- A toy tank's hull is a deck with two upright sides hanging from its edges. This piece stops the sides folding inward when a child grips them.
- Datum: the deck's underside, on the hull's centre line.
- The deck is 3 mm thick and has a slot through it, 10.25 mm across the hull and 3.25 mm along it, centred on the datum.
- The sides' inner faces stand 34.5 mm either side of the datum. Their lower edges are 21 mm below it, and nothing may hang lower.
- Worst load: 50 N, pressing the lower edges together.
- Used indoors; put in by children with wood glue.
- Two per tank, 6,000 a year.

The squeeze arrives at the bottom of the sides, so the brace has to reach almost that far down. I make it 20 mm deep, which keeps it 1 mm above the lower edges, and 69 mm wide so that its ends bear on both sides and can be glued there.

It works as a strut. In 3 mm MDF, with a stiffness of about 2,500 MPa, a strip 20 mm deep and 69 mm long buckles at π² x 2,500 x 45 / 69² = 230 N. One brace could take the whole 50 N with plenty left.

A tenon, 10 mm wide and 3 mm high, finds the slot and ends flush with the top of the deck. Its two corners are chamfered by 0.5 mm to help small hands start it. The shape is flat with straight edges, so it is laser-cut.

The model, in FreeCAD:

```python
"""Hull brace. It hangs from the deck at y = 0, and keeps the sides square and apart when a hand grips them."""

import FreeCAD as App
import Part
from FreeCAD import Vector

BOARD = 3  # MDF, sold with an orange foil on one face
TENON_CHAMFER = 0.5
TAB = 10  # width of the tenon
HULL_W = 75
BRACE_H = 20
DECK_W = HULL_W - 2 * BOARD

outline = Part.makePolygon([
    Vector(-DECK_W / 2, -BRACE_H, 0),
    Vector(DECK_W / 2, -BRACE_H, 0),
    Vector(DECK_W / 2, 0, 0),
    Vector(TAB / 2, 0, 0),
    Vector(TAB / 2, BOARD - TENON_CHAMFER, 0),
    Vector(TAB / 2 - TENON_CHAMFER, BOARD, 0),
    Vector(-TAB / 2 + TENON_CHAMFER, BOARD, 0),
    Vector(-TAB / 2, BOARD - TENON_CHAMFER, 0),
    Vector(-TAB / 2, 0, 0),
    Vector(-DECK_W / 2, 0, 0),
    Vector(-DECK_W / 2, -BRACE_H, 0),
])
brace = Part.Face(outline).extrude(Vector(0, 0, BOARD))

result = brace
Part.show(result)
```
